Each main wire of a meter base, 6 to 2/0 AWG (up to 10.6 mm across), is laid into this part from the front and clamped by an M8 screw at 5.6 N m; it then leads 125 A continuous to a tinned copper jaw. From the screw's axis and the upper face of its steel cap, 3.5 mm thick, an 11 mm wide tongue reaches 10.6 mm to the jaw's side, and on the other side a leg stands 9.1 to 12.6 mm out, its 18.6 mm wide window ending 9.3 mm down; it must hook on by hand and lock once lifted 1.3 mm. An M5 bolt 30 mm from the axis holds the jaw, its foot 3.2 mm up, over an insulator's seat, 18.4 mm wide, 1.8 mm down and 15.4 to 35.2 mm out; nothing may go below 22.1 mm, and 200,000 are needed a year.

Trough, hooks and tongue all follow one outline, so an extrusion gives them in a single section. It is sawn, faced to 18 mm for the insulator's seat and drilled once. 6061-T6 has the strength, and tin protects the joint with the copper.

The trough is 11 mm wide, just over the largest wire, and its floor is 5.5 mm thick. 

The screw presses with about 5.6 / (0.2 x 0.008) = 3.5 kN, and the two hooks share the reaction. The lip's side takes some 1.6 kN at a 3.6 mm lever; on a wall 18 x 3.5 mm, bending and tension come to about 190 MPa, against a yield of at least 240.

The groove is 5.1 mm high for a 3.5 mm cap. Those 1.6 mm let the cap drop past the lip's 1.3 mm catch; the screw then lifts it behind.

Current passes the 4.3 mm wall beside the groove: 125 / (18 x 4.3) = 1.6 A/mm2.

CAD program (CadQuery, mm):

```python
"""Lug cradle."""

import cadquery as cq

M5_CLEAR = 5.5
LUG_L, LUG_X, TONGUE_T, TONGUE_TAIL, CAP_DROP = 18, 30, 5, 5, 3.2
TROUGH_R, TROUGH_Z, LUG_BASE = 5.5, -10, -21  # for 6 AWG to 2/0 AWG, tightened to 5.6 N m
OUTER_WALL, LIP_TOP, LIP_UNDER = 9, -6, -9.3
OVERHANG_X, GROOVE_X, GROOVE_H, BACK_X = -8.5, -10.7, 5.1, -15  # the groove takes the cap's tongue
CAP_T = 3.5
CAP_LEG = OUTER_WALL + 0.1 + CAP_T
CATCH_X, CATCH_W, CATCH_H, CATCH_LEAD = CAP_LEG + 0.2, 1.4, 1.3, 0.5  # the screw lifts the cap's leg behind the lip's catch, which locks it
LIP_X, CATCH_Z = CATCH_X + CATCH_W, LIP_UNDER - CATCH_H


def near(body, *points):
    """The lengthwise edges of a body that lie nearest to the points of its section."""
    edges = body.edges("|Y")
    return body.newObject([edges.edges(cq.selectors.NearestToPointSelector((x, 0, z))).val() for x, z in points])


def trough(base, *tail):
    """Body of a lay-in lug; tail lists the corners between the top's inner end and the back."""
    knee = -GROOVE_H - 3
    slot = (
        cq.Workplane("XZ")
        .center(0, TROUGH_Z + 10)
        .slot2D(20 + 2 * TROUGH_R, 2 * TROUGH_R, 90)
        .extrude(LUG_L, both=True)
    )
    body = (
        cq.Workplane("XZ")
        .polyline([
            (-OUTER_WALL, base), (OUTER_WALL, base), (OUTER_WALL, LIP_UNDER), (CATCH_X, LIP_UNDER), (CATCH_X, CATCH_Z + CATCH_LEAD),
            (CATCH_X + CATCH_LEAD, CATCH_Z), (LIP_X, CATCH_Z), (LIP_X, LIP_TOP), (0, LIP_TOP), (0, -GROOVE_H), (GROOVE_X, -GROOVE_H),
            (GROOVE_X, 0), (OVERHANG_X, 0), (OVERHANG_X, CAP_DROP), *tail, (BACK_X, knee), (-OUTER_WALL, knee - 5),
        ])
        .close()
        .extrude(LUG_L / 2, both=True)
        .cut(slot)
    )
    body = near(body, (-OUTER_WALL, base), (OUTER_WALL, base), (BACK_X, knee), (-OUTER_WALL, knee - 5)).fillet(3)
    return near(body, (LIP_X, CATCH_Z), (LIP_X, LIP_TOP), (TROUGH_R, LIP_TOP), (-TROUGH_R, -GROOVE_H), (OVERHANG_X, CAP_DROP), tail[0]).fillet(0.4)


end, under = -LUG_X - TONGUE_TAIL, CAP_DROP - TONGUE_T
screw_hole = (
    cq.Workplane("XY", origin=(-LUG_X, 0, under - 1))
    .circle(M5_CLEAR / 2)
    .extrude(TONGUE_T + 2)
)

result = trough(LUG_BASE, (end, CAP_DROP), (end, under), (BACK_X, under)).cut(screw_hole)
```
